Needed: the core of a small food-metering rotor that lifts out of its drive for washing. Datum: the rotor's axis, heights from the robot's floor line.

The drive is a hexagon steel pin, 12 mm across flats, from 102.5 to 116.5 mm. Under it a fixed collar of 7 mm radius stands round the motor's shaft, from the fixed seat's top at 99 up to 102. The rotor passes through a hole of 9.8 mm radius in the cup's floor, 99 to 101.5 mm, and is guided there.

A ring with six silicone paddles, from 102 to 118.5 mm high and 43.8 in radius, is stretched on. It must not slip, and its paddles need support at their roots. A flat stirrer with a tang 10.08 x 3.08 mm at its top, which narrows downward by 0.6 degrees a side, is pressed in from above until it bottoms at 126; the tang's top, flush with the blade, then lies at 140. Between 118.5 and 140 the hopper leaves a hole of 9 mm radius.

Torque is 1 N m, 1.5 at peak, both ways. Dry kibble, hand washing, 10,000 a year.

The hub turns in a plastic hole, touches food and gets wet, so it is acetal: it slides dry and takes up little water. One moulding does it, with a core from below and the stem's socket formed from above.

The body is 9.5 mm in radius, 0.3 mm free in the cup's hole. Its hexagon socket is 12.6 mm across at the mouth and narrows by 0.6 degrees, so it drops easily onto the pin and rests on the pin's end. Below, a round hollow clears the collar, which stands inside it and keeps crumbs from the shaft.

Six keys, 2.4 mm wide, reach 7 mm out into the paddles. They carry the torque and stiffen the roots; 1.2 mm fillets spare both materials.

The stem has 1.8 mm of wall round the tang. If the stirrer took the whole peak, shear would be 1500 / (2 x 57 x 1.8) = 7 MPa, which is low for acetal.

CAD program (CadQuery, mm):

```python
"""Rotor hub."""

import math
import cadquery as cq

FINE_DRAFT = 0.6
SEAT_Z = 96
SEAT_T = 3
CUP_Z = SEAT_Z + SEAT_T
ROTOR_HUB = 9.5
ROTOR_FOOT = 102
ROTOR_TOP = 118.5
PADDLES = 6
ROTOR_HEX = 12
ROTOR_PIN_Z = 102.5
ROTOR_PIN_L = 14
STEM_TOP = 140
STIRRER_FOOT = 126
STIRRER_W = 10
STIRRER_T = 3


def tan(degrees):
    return math.tan(math.radians(degrees))


def turned(*outline):
    """The solid of revolution about z of an outline of (r, z)."""
    return cq.Workplane("XZ").polyline(outline).close().revolve(360, (0, 0, 0), (0, 1, 0))


def level(z):
    return cq.Workplane("XY", origin=(0, 0, z))


ROTOR_KEY_ROOT = 1.2


def key_root(edge):
    """Whether this is an upright edge where a key leaves the rotor's hub."""
    at = edge.Center()
    return ROTOR_FOOT + 1 < at.z < ROTOR_TOP - 1 and abs(at.y) > 1 and math.hypot(at.x, at.y) < ROTOR_HUB


def hub_room():
    """The hollow under the rotor's hub: round over the seat's collar, a hexagon for the pin, and cored on into the stem."""
    floor = ROTOR_PIN_Z + ROTOR_PIN_L
    room = turned((0, CUP_Z), (ROTOR_HUB - 1.9, CUP_Z), (ROTOR_HUB - 2, ROTOR_PIN_Z), (ROTOR_HEX / 2, ROTOR_PIN_Z + 1.5), (0, ROTOR_PIN_Z + 1.5))
    corner = (ROTOR_HEX / 2 + 0.3) / math.cos(math.pi / PADDLES)
    angles = [math.radians(30 + k * 360 / PADDLES) for k in range(PADDLES)]
    pin = (
        level(ROTOR_PIN_Z)
        .polyline([(corner * math.cos(a), corner * math.sin(a)) for a in angles])
        .close()
        .extrude(ROTOR_PIN_L, taper=FINE_DRAFT)
    )
    core = level(floor).rect(STIRRER_W, STIRRER_T).extrude(STIRRER_FOOT - 2 - floor, taper=FINE_DRAFT)
    return room.union(pin).union(core)


# Lies on the hexagon pin, runs in the cup and lifts out with it; its keys stiffen the paddles' roots
keys = (
    level(ROTOR_FOOT)
    .polarArray(ROTOR_HUB + 3, 180 / PADDLES, 360, PADDLES)
    .rect(8, 2.4)
    .extrude(ROTOR_TOP - ROTOR_FOOT, taper=FINE_DRAFT)
)
hub = (
    turned((0, ROTOR_FOOT), (ROTOR_HUB, ROTOR_FOOT), (ROTOR_HUB - 0.2, ROTOR_TOP), (0, ROTOR_TOP))
    .union(keys)
    .edges()
    .filter(key_root)
    .fillet(ROTOR_KEY_ROOT)
)
hub = hub.union(
    turned((0, CUP_Z + 0.5), (ROTOR_HUB - 0.4, CUP_Z + 0.5), (ROTOR_HUB, CUP_Z + 1), (ROTOR_HUB, ROTOR_FOOT), (0, ROTOR_FOOT))
)

# The stem, and the stirrer's socket in it
stem_l = STEM_TOP - (ROTOR_TOP - 1)
grow = 1.8 + stem_l * tan(FINE_DRAFT)
stem = level(ROTOR_TOP - 1).rect(STIRRER_W + 2 * grow, STIRRER_T + 2 * grow).extrude(stem_l, taper=FINE_DRAFT)
socket = level(STEM_TOP).rect(STIRRER_W, STIRRER_T).extrude(STIRRER_FOOT - STEM_TOP, taper=FINE_DRAFT)

result = hub.union(stem).cut(hub_room()).cut(socket)
```
